This piece closes the rear of a spring balancer on a robot's shoulder and hangs it on a swinging pivot, through which it passes up to 14.4 kN of pull. From the pivot's centre, along the balancer's axis: the pivot is a 50 mm pin with two taper roller bearings of 50 x 90 x 21.75 mm and two seals of 60 x 90 x 8 mm, in a 69 mm gap between a lug and the pin's cap; the lug is 48 mm thick, comes from below and ends in a round of 55 mm radius about the pivot; the can is a tube of 190.5 mm with a 179.5 mm counterbore, 27 mm deep, which begins at 80 mm and has six 11 mm holes round it at 93 mm. The spring piston's rim, a ring from 95 to 175 mm in diameter, rests at 134 mm, where the springs press it back with 3.8 kN, and a fitter must be able to hold it there from behind while the pivot pins are out. Yearly need: 400.

An eye, a neck and a round lid make one compact iron casting, whose sizes come from the bearings more than from the pull: 14.4 kN over a neck of at least 44 by 112 mm is only 3 MPa.

The eye is 66 mm wide, which leaves 2 mm to the lug and 1 mm to the cap. Each face is bored 30.75 mm deep for a seal and a bearing, so a 4.5 mm shoulder stays between the two outer rings. The wall round them is 19 mm in the middle and 17.5 mm near the faces, with a grease port through it.

The lid enters the can with a 179.3 mm spigot, 26 mm long. Six M10 threads in the spigot's side meet the can's holes, and each screw carries 2.4 kN across its shank. The middle of the spigot is cored out to save iron.

Two M12 threads go right through, 44 mm to either side: 62 mm above the axis on the lug's side, and 62 mm below it on the other. There, long bolts pass beside the eye and bear on the piston's rim, with 1.9 kN each. The upper bolt clears the lug by 1 mm, but its head would foul it by 2 mm. So the bolts must be 160 mm long and threaded all the way, which keeps that head behind the lug.

The part in CadQuery (millimetres):

```python
"""Balancer rear head."""

import math
import cadquery as cq

STOCK = 3  # on cast faces that are machined
LEAD_IN = 1  # chamfer of milled seats
ARRIS = 1.5  # chamfer or round of the open edges of castings
SEAT = -0.02  # on a bore that grips a bearing's outer ring: N7
BEARING = (50, 90, 21.75)  # bore, outside, width
SEAL = (60, 90, 8)
EYE_D = 128
EYE_W = 66
CAN_D = 190.5
CAN_FROM = 80
HEAD_SPIGOT = 26
HEAD_T = 12
CAN_SEAT = 179.5
CAN_SPIGOT_D = CAN_SEAT - 0.2
CAN_SCREWS = 6
JACK_HOLES = [(44, -62), (-44, 62)]  # long bolts in these hold the piston while the pins are fitted or drawn

under = CAN_FROM - HEAD_T
end = CAN_FROM + HEAD_SPIGOT
top = end + STOCK

# head casting
head = (
    cq.Workplane("XZ")
    .polyline([
        (0, under),
        (CAN_D / 2 - 2, under),
        (CAN_D / 2 - 1.5, CAN_FROM + STOCK),
        (CAN_SEAT / 2 + 2.5, CAN_FROM + STOCK),
        (CAN_SEAT / 2 + 2, top),
        (63, top),
        (60, CAN_FROM + 8),
        (0, CAN_FROM + 8),
    ])
    .close()
    .revolve(360, (0, 0), (0, 1))
)
head = head.edges(cq.selectors.RadiusNthSelector(0)).fillet(6)
head = head.faces("<Z").edges().fillet(4)

neck = (
    cq.Workplane("YZ")
    .polyline([(56, 20), (76, under + 2), (-76, under + 2), (-56, 20)])
    .close()
    .extrude(22, both=True)
)

# The cast chamfer round a face that is cut; it runs deeper than the stock, so the cutter leaves no square edge.
half = EYE_W / 2 + STOCK
rim = (EYE_D - 3) / 2
eye = (
    cq.Workplane("XY")
    .polyline([
        (-half, 0),
        (-half, rim - ARRIS - STOCK),
        (-EYE_W / 2 + ARRIS, rim),
        (0, EYE_D / 2),
        (EYE_W / 2 - ARRIS, rim),
        (half, rim - ARRIS - STOCK),
        (half, 0),
    ])
    .close()
    .revolve(360, (0, 0), (1, 0))
)
cored = (BEARING[1] - 10) / 2
core = (
    cq.Workplane("XY")
    .polyline([(-half, 0), (-half, cored + 1.5), (0, cored), (half, cored + 1.5), (half, 0)])
    .close()
    .revolve(360, (0, 0), (1, 0))
)
piece = head.union(neck).union(eye).cut(core)

# jack holes
piece = piece.cut(
    cq.Workplane("XY", origin=(0, 0, under))
    .pushPoints(JACK_HOLES)
    .circle(12 / 2)
    .extrude(HEAD_T + HEAD_SPIGOT + 4)
)

# Seats for two tapered rollers and two seals, each side of a shoulder, and a grease way between them.
eye_face = cq.Workplane("YZ", origin=(EYE_W / 2, 0, 0)).circle(EYE_D / 2 + 1).extrude(STOCK + 1)
seat_r = (BEARING[1] + SEAT) / 2
seat_depth = SEAL[2] + 1 + BEARING[2]
bearing_seat = (
    cq.Workplane("XY")
    .polyline([
        (EYE_W / 2 - seat_depth, 0),
        (EYE_W / 2 - seat_depth, seat_r),
        (EYE_W / 2 - LEAD_IN, seat_r),
        (EYE_W / 2, seat_r + LEAD_IN),
        (EYE_W / 2, 0),
    ])
    .close()
    .revolve(360, (0, 0), (1, 0))
)
for cutter in (eye_face, bearing_seat):
    piece = piece.cut(cutter).cut(cutter.mirror("YZ"))

nipple = cq.Workplane("XZ", origin=(0, EYE_D / 2, 0))
grease_way = nipple.circle(5 / 2).extrude((EYE_D - BEARING[1]) / 2 + 6)
grease_port = nipple.circle(10 / 2).extrude(9)
piece = piece.cut(grease_way).cut(grease_port)

# spigot's end
piece = piece.cut(cq.Workplane("XY", origin=(0, 0, end)).circle(CAN_D / 2).extrude(STOCK + 1))

# can spigot
spigot_r = CAN_SPIGOT_D / 2
piece = piece.cut(
    cq.Workplane("XZ")
    .polyline([
        (spigot_r, CAN_FROM),
        (CAN_D / 2 + 3, CAN_FROM),
        (CAN_D / 2 + 3, end + LEAD_IN),
        (spigot_r - 2 * LEAD_IN, end + LEAD_IN),
        (spigot_r, end - LEAD_IN),
    ])
    .close()
    .revolve(360, (0, 0), (0, 1))
)

# can screws
for k in range(CAN_SCREWS):
    turn = math.radians((k + 0.5) * 360 / CAN_SCREWS)
    x, y = math.cos(turn), math.sin(turn)
    spot = cq.Plane(
        origin=(x * CAN_SEAT / 2, y * CAN_SEAT / 2, CAN_FROM + HEAD_SPIGOT / 2),
        xDir=(0, 0, 1),
        normal=(x, y, 0),
    )
    piece = piece.cut(cq.Workplane(spot).circle(10 / 2).extrude(-18))

result = piece
```
